120 a year of a small guide for webbing.

A strap, 50 mm wide and 2 mm thick, runs level across the front of each of two mast posts and tows a cabinet. When it is slack it slides down the post. Keep it within 10 mm of its height, and let its end be threaded through by hand.

The post is a steel box section, 40 mm wide in front, with 5 mm corner radii. A moving plate passes level with the post's inner side edge, so stay inside the post's width. There is 30 mm free ahead of the post. The strap's pull presses it onto the post itself; only its weight and a careless tug reach your part. Indoors, painted like the mast.

The post takes the pull, so all that is needed is a light loop over the strap. It is a U of 3 mm S235, laser-cut, folded twice, welded to the post by its two ends and powder coated with the mast.

- Inside height 68 mm leaves the 50 mm webbing 9 mm above and below, within the 10 mm allowed.
- Inside depth 13 mm lets a folded strap end be pushed through. The whole loop stands out 16 mm, about half of the free room.
- Width 30 mm is the flat of the post's face between its corner radii. The ends meet the post without a gap, which makes an easy weld, and 5 mm stays free to the passing plate.

The model, in FreeCAD:

```python
"""Strap bridge."""

import FreeCAD as App
import Part
from FreeCAD import Vector

POST_W = 40
POST_R = 5
STRAP_BRIDGE_H, STRAP_BRIDGE_DEEP, STRAP_BRIDGE_T = 74, 16, 3  # keeps the lower strap at its height on each post


def block(width, back, front, half, radius):
    """A block from y = back to y = front, with its two back edges along x rounded."""
    box = Part.makeBox(width, front - back, 2 * half, Vector(-width / 2, back, -half))
    edges = [e for e in box.Edges
             if abs(e.CenterOfMass.x) < 1e-3 and abs(e.CenterOfMass.y - back) < 1e-3]
    return box.makeFillet(radius, edges)


deep, half = STRAP_BRIDGE_DEEP, STRAP_BRIDGE_H / 2
width = POST_W - 2 * POST_R
inside = STRAP_BRIDGE_T  # inside bend radius

outer = block(width, -deep, 0, half, inside + STRAP_BRIDGE_T)
# the opening runs out past the open side and both ends
opening = block(width + 2, -deep + STRAP_BRIDGE_T, 1, half - STRAP_BRIDGE_T, inside)
bridge = outer.cut(opening)

result = bridge
Part.show(result)
```
